A drone of about 1 kg stands on four short legs. The same leg also clamps the drone's belly unit to its frame. Datum: the ground, on the leg's axis.

- Socket in the belly unit: end face at 29 mm, 10.0 mm across there; mouth at 18.2 mm, 10.2 mm across. A 3.4 mm hole runs on upward.
- An M3 thread in the frame starts at 34 mm and is 4 mm long. The screw must be reached from below.
- A rubber pad 3 mm thick goes under the leg. Its plug is 8.2 mm across, 8.9 mm over its barbs, and 4.4 mm long.
- Hard landing: 200 N along the axis.
- Wet ground, road salt, -20 to 50 °C.
- 8,000 a year.

At 8,000 a year a small moulding is the cheap answer, and glass-filled nylon takes both the knocks and the clamping force.

The leg is a stepped tube. Its spigot, 9.8 mm at the tip, enters the socket with 0.1 mm of room a side and seats on the end face. The shoulder at 18 mm stays 0.2 mm short of the socket's mouth, so the clamping force goes through the end face alone.

The screw's head sits deep inside, at 25.5 mm, with 3.5 mm of nylon above it. An M3x12 then reaches 3.5 mm into the thread. Below it the bore opens to 6.2 mm for the head, and to 7.6 mm for the pad's plug. One stepped core pin forms all of this.

200 N over the spigot's 46 mm² is about 4 MPa, so the sizes follow from the screw and the pad, not from strength.

The model, in OpenSCAD:

```openscad
// Foot.

$fn = 96;

WALL = 1.2;
DRAFT = 1;
M3_CLEAR = 3.4;
TUB_Z = 35;
MOTOR_BORE = 6.2;
TRAY_Z = 29;
FOOT_D = 11.5;
FOOT_TOP = 18;
COLLAR_D = 13;
FOOT_BORE = 7.6;
PAD_T = 3;
INSERT_L = 4;
INSERT_Z = TUB_Z - 1;
FOOT_SCREW = 12;
FOOT_SEAT = INSERT_Z + INSERT_L - 0.5 - FOOT_SCREW;

BODY_D = FOOT_D - 0.2;
SPIGOT_D = COLLAR_D - 2 * WALL - 0.8;
BORE_TOP = FOOT_TOP - 2;
CHAMFER = 0.4;

function lean(rise, degrees) = rise * tan(degrees);

// Radius of a drafted boss or bore, d across at its tip, at a distance rise from the tip.
function drafted(d, rise) = d / 2 + lean(rise, DRAFT / 2);

rotate_extrude()
    polygon([
        // outside, from the pad up
        [BODY_D / 2, PAD_T],
        [drafted(BODY_D, FOOT_TOP - PAD_T), FOOT_TOP],
        [drafted(SPIGOT_D, TRAY_Z - FOOT_TOP), FOOT_TOP],
        [drafted(SPIGOT_D, CHAMFER), TRAY_Z - CHAMFER],
        [SPIGOT_D / 2 - CHAMFER, TRAY_Z],
        // stepped bore, from the top down
        [M3_CLEAR / 2, TRAY_Z],
        [drafted(M3_CLEAR, TRAY_Z - FOOT_SEAT), FOOT_SEAT],
        [MOTOR_BORE / 2, FOOT_SEAT],
        [drafted(MOTOR_BORE, FOOT_SEAT - BORE_TOP), BORE_TOP],
        [FOOT_BORE / 2, BORE_TOP],
        [drafted(FOOT_BORE, BORE_TOP - PAD_T), PAD_T],
    ]);
```
